This part hangs a relay's heat sink on a 35 mm IEC 60715 rail (lips 1 or 1.5 mm thick) and earths it there, or lies flat on a panel under M4 screws 90 mm apart. The sink's rear face, centred on the rail, is 77 mm high, with side edges 18 mm apart and 1.6 mm thick and a central channel for ST3.5 screws; a 1 mm catch slides 2.3 mm on the part's back, its 4.8 mm fork guided 22.7 mm below centre, its 4.2 × 8.8 mm spring centred 31 mm below, its 8 mm wide tail turned forward 40.5 mm below, and its jaws 3.9 mm behind the face that meets the rail. Wires pulling 50 N, 83 mm in front of the rail, tear at the top lip with 50 × 83 / 35 = 119 N, the sink runs near 100 °C, the room is 22.5 × 95 mm, and 100,000 are needed yearly.

Holding a load beside a sink near 100 °C and conducting to earth both point to steel: 0.8 mm S355 strip, formed in a progressive die and zinc-plated. Two fixed hooks take the top lip, because the 119 N lands there, about 59 N on each. They reach 2.5 mm behind the lip, and their slot widens from 1.1 mm at the root to 1.9 mm at the mouth, so both lip thicknesses enter. A kerb below sets the recess to 35.5 mm.

Two lugs fold round the sink's side edges near its top, where the wires try to lever it off, and a staked tab closes over its upper end. The ears step back 4.0 mm, 0.1 mm more than the jaws, so the same foot lies flat on a panel; their open slots are 4.6 mm wide. A collar 1.1 mm high keeps the lower screw's head off the 1 mm catch, which stays free to slide.

The model, in CadQuery:

```python
"""Foot. fold: how far the lugs are closed round the sink's rear flange."""

import cadquery as cq
from math import cos, pi, radians, sin, tan

HEIGHT = 95
PLAY = 0.1
SIDES = (1, -1)
SINK_H = 77
REAR_T = 1.6
SHEET, BEND_R, PUNCH_R = 0.8, 0.65, 0.4
FOOT_W, EAR_STEP, EAR_R, EAR_SLOT, EAR_PITCH = 19.5, 4, 1, 4.6, 90
RELIEF, RELIEF_X, CARRIER_Y = 1.3, 7.9, (2, 6.2)
LUG_Y, LUG_BEND_X, LUG_L = (31.6, 36.2), 8.5, 6
RIB_X, RIB_H = 9.7, 2.3
RIB_SPANS = [(RELIEF - LUG_Y[0], CARRIER_Y[0] - RELIEF), (CARRIER_Y[1] + RELIEF, LUG_Y[0] - RELIEF)]
TAB_W, TAB_H, TAB_GAP, TAB_WINDOW_Y, TAB_ROOT, STAKE = 4.4, 3.2, 1, 34.5, 0.6, (0.9, 1.3, 0.5)
FOOT_SCREWS, FOOT_HOLE = [(0, -22.7), (0, 25.7)], 3.8  # beside the jaws, outside the rail
RECESS, LIP_SLOT, JAW_H = 35.5, (1.1, 1.6), 3.9
HOOK_X, HOOK_L, HOOK_REACH, HOOK_MOUTH = 6, 3.8, 2.5, 1.9
KERB_W, KERB_H, KERB_LEAN, KERB_WINDOW_Y = 12, 1.9, 10, (-19.4, -15.4)
CATCH_T = 1
SPRING_Y = -31
SPRING_D = 4.2
SPRING_L = 8.8
TAIL_W = 8
TAIL_WINDOW_Y = -37.2
STEP_Y, RAIL_Y, WEB_Z, SLIDE_Z = (SINK_H + SHEET) / 2, RECESS / 2, SHEET / 2, -(CATCH_T + PLAY) / 2
EAR_LINE = [(0, WEB_Z), (STEP_Y, WEB_Z), (STEP_Y, WEB_Z - EAR_STEP), (HEIGHT / 2, WEB_Z - EAR_STEP)]
RIB_LINE = [(RELIEF_X, WEB_Z), (RIB_X, WEB_Z), (RIB_X, RIB_H)]
HOOK_LINE = [(RELIEF_X, WEB_Z), (HOOK_X, WEB_Z), (HOOK_X, -JAW_H)]
HOOK_ROOT_X, HOOK_WINDOW_Y = HOOK_X + SHEET / 2 + BEND_R, (RAIL_Y - HOOK_REACH - TAB_GAP, RAIL_Y + HOOK_L + TAB_GAP)
KERB_Y = (BEND_R + SHEET / 2) * tan(radians(45 + KERB_LEAN / 2)) - BEND_R - SHEET - RAIL_Y
KERB_LINE = [(KERB_WINDOW_Y[0], WEB_Z), (KERB_Y, WEB_Z), (KERB_Y - (WEB_Z + KERB_H) * tan(radians(KERB_LEAN)), -KERB_H)]
HOOK_PROFILE = [(RAIL_Y, -LIP_SLOT[0]), (RAIL_Y + LIP_SLOT[0] - LIP_SLOT[1], -LIP_SLOT[1]), (RAIL_Y - HOOK_REACH, -HOOK_MOUTH), (RAIL_Y - HOOK_REACH, -JAW_H)]
CUT_DEPTH = SHEET + BEND_R + TAB_ROOT


def band(width, low, high):
    """A cutter through the web, on the upright centre line, from low to high."""
    return cq.Workplane("XY", origin=(0, (low + high) / 2, SHEET)).rect(width, high - low).extrude(-CUT_DEPTH)


def bent(outline, line, thickness, radius):
    """The section of a strip that is bent along a centre line."""
    # Along one face of the strip, then back along the other
    for path, begin in ((line, cq.Workplane.moveTo), (line[::-1], cq.Workplane.lineTo)):
        points = [cq.Vector(*point) for point in path]
        runs = [(b - a).normalized() for a, b in zip(points, points[1:])]
        lefts = [cq.Vector(-run.y, run.x) for run in runs]
        start = points[0] + lefts[0] * (thickness / 2)
        outline = begin(outline, start.x, start.y)
        for i, point in enumerate(points[1:-1]):
            a, b = runs[i], runs[i + 1]
            corner = point + (lefts[i] + lefts[i + 1]) * (thickness / 2 / (1 + a.dot(b)))
            face_r = radius if a.cross(b).z > 0 else radius + thickness
            setback = face_r * tan(a.getAngle(b) / 2)
            p, q = corner - a * setback, corner + b * setback
            outline = outline.lineTo(p.x, p.y).tangentArcPoint((q.x, q.y), relative=False)
        end = points[-1] + lefts[-1] * (thickness / 2)
        outline = outline.lineTo(end.x, end.y)
    return outline.close()


def tube(outside, bore, length):
    return cq.Workplane("XY").circle(outside / 2).circle(bore / 2).extrude(length)


def curl(radius, angle):
    """A point on the lug's bend, at an angle from the web."""
    return (
        LUG_BEND_X + radius * sin(radians(angle)),
        SHEET + REAR_T / 2 - radius * cos(radians(angle)),
    )


fold = 180

# Web and stepped ears, slotted for M4 panel screws
ear = (
    bent(cq.Workplane("YZ"), EAR_LINE, SHEET, BEND_R)
    .extrude(FOOT_W / 2, both=True)
    .edges("|Z and >Y")
    .fillet(EAR_R)
)
slot = (
    cq.Workplane("XY", origin=(0, HEIGHT / 2, 0))
    .slot2D(HEIGHT - EAR_PITCH + EAR_SLOT, EAR_SLOT, 90)
    .extrude(-EAR_STEP)
)
ear = ear.cut(slot)
foot = ear.union(ear.mirror("XZ"))

# Reliefs; windows for the tab, the hooks, the kerb, the catch's tail and the spring; the screws' holes
reliefs = (
    band(FOOT_W, -LUG_Y[0], CARRIER_Y[0])
    .union(band(FOOT_W, CARRIER_Y[1], LUG_Y[1] + RELIEF))
    .cut(band(2 * RELIEF_X, -HEIGHT / 2, HEIGHT / 2))
)
screw_holes = (
    cq.Workplane("XY", origin=(0, 0, SHEET))
    .pushPoints(FOOT_SCREWS)
    .circle(FOOT_HOLE / 2)
    .extrude(-CUT_DEPTH)
)
foot = (
    foot.cut(reliefs)
    .cut(band(TAB_W + 2 * TAB_GAP, TAB_WINDOW_Y, HEIGHT / 2))
    .cut(band(2 * HOOK_ROOT_X, *HOOK_WINDOW_Y))
    .cut(band(KERB_W + 2 * TAB_GAP, *KERB_WINDOW_Y))
    .cut(band(TAIL_W + 3 * PLAY, -HEIGHT / 2, TAIL_WINDOW_Y))
    .cut(band(SPRING_D + 2 * PLAY, SPRING_Y - SPRING_L / 2, SPRING_Y + SPRING_L / 2))
    .cut(screw_holes)
)

# Tab that lies on the sink's top, raised and staked at fitting
tab = (
    cq.Workplane("XZ", origin=(0, SINK_H / 2, (TAB_H - BEND_R - TAB_ROOT) / 2))
    .rect(TAB_W, TAB_H + BEND_R + TAB_ROOT)
    .extrude(-SHEET)
    .edges("|Y and >Z")
    .fillet(PUNCH_R)
)
for side in SIDES:  # its staked corners
    corner = cq.Vector(side * TAB_W / 2, SINK_H / 2 + SHEET - STAKE[2], TAB_H)
    tab = tab.cut(cq.Workplane(obj=cq.Solid.makeCone(*STAKE, pnt=corner, dir=cq.Vector(0, 1, 0))))
foot = foot.union(tab)

# Side ribs, and lugs round the rear flange
edges = []
for low, high in RIB_SPANS:
    edges.append(bent(cq.Workplane("XZ", origin=(0, high, 0)), RIB_LINE, SHEET, BEND_R).extrude(high - low))
inner_r, outer_r = REAR_T / 2, REAR_T / 2 + SHEET
lug_end = LUG_L - radians(fold) * (REAR_T + SHEET) / 2
edges.append(
    cq.Workplane("XZ", origin=(0, LUG_Y[1], 0))
    .moveTo(RELIEF_X, 0)
    .lineTo(LUG_BEND_X, 0)
    .threePointArc(curl(outer_r, fold / 2), curl(outer_r, fold))
    .polarLine(lug_end, fold)
    .polarLine(SHEET, fold + 90)
    .polarLine(lug_end, fold + 180)
    .threePointArc(curl(inner_r, fold / 2), curl(inner_r, 0))
    .lineTo(RELIEF_X, SHEET)
    .close()
    .extrude(LUG_Y[1] - LUG_Y[0])
)

# Hooks that hang on the rail, the kerb under it, and the collar that guides the catch
edges.append(bent(cq.Workplane("XZ", origin=(0, RAIL_Y, 0)), HOOK_LINE, SHEET, BEND_R).extrude(-HOOK_L))
edges.append(
    cq.Workplane("YZ", origin=(HOOK_X, 0, 0))
    .polyline(HOOK_PROFILE + [(RAIL_Y, -JAW_H)])
    .close()
    .extrude(SHEET / 2, both=True)
    .edges("|X and <Y")
    .fillet(PUNCH_R)
)
for edge in edges:
    foot = foot.union(edge).union(edge.mirror("YZ"))
kerb = bent(cq.Workplane("YZ"), KERB_LINE, SHEET, BEND_R).extrude(KERB_W / 2, both=True)
collar = tube(FOOT_HOLE + SHEET, FOOT_HOLE, 2 * SLIDE_Z).translate((*FOOT_SCREWS[0], 0))
foot = foot.union(kerb).union(collar)

result = foot
```
